This is the grip by which an operator in clean-room gloves swings a heavy chamber door. One per machine, 20 a year.

Two upright-spaced posts stand on the door, 124 mm apart between centres. Each is a 12 mm stainless 304 round, square-shouldered 47 mm from the door, with a tenon 8 mm in diameter and 8 mm long beyond the shoulder. The grip sits on both tenons and is fixed permanently. Allow for 200 N anywhere along it. Gloves must not snag or tear, and the surface has to stand daily wiping with alcohol without shedding paint. There is free space beyond the posts' ends.

A bare stainless 304 round answers most of this: there is no paint to shed, it welds to the posts, and it has no edges along its length. I choose 16 mm because it fills a gloved hand. Strength would allow less, since 200 N at mid-span gives 200 × 124 / 4 = 6.2 N m and 6,200 / 402 = 15 MPa.

The bar is 144 mm long, so it runs 10 mm past each post's centre. That leaves metal round the holes and room for the welds. Between the posts the hand has 124 − 12 = 112 mm.

Each hole is 8 mm across and goes 8 mm deep, to the bar's axis. The tenon fills it exactly while the post's shoulder touches the bar's back, and the front stays unbroken.

It is faced to length on a lathe, with a 1 mm chamfer on both ends to protect the gloves, and then gets its two flat-bottomed holes.

The part in CadQuery (millimetres):

```python
"""Handle bar."""

import cadquery as cq

HANDLE_POSTS = 124


def make_handle_bar():
    bar = cq.Workplane("XY").circle(8).extrude(72, both=True).edges("%CIRCLE").chamfer(1)
    # Flat-bottomed post holes, from the bar's axis out through its back
    holes = cq.Workplane("XZ").rarray(1, HANDLE_POSTS, 1, 2).circle(4).extrude(-10)
    return bar.cut(holes)


result = make_handle_bar()
```
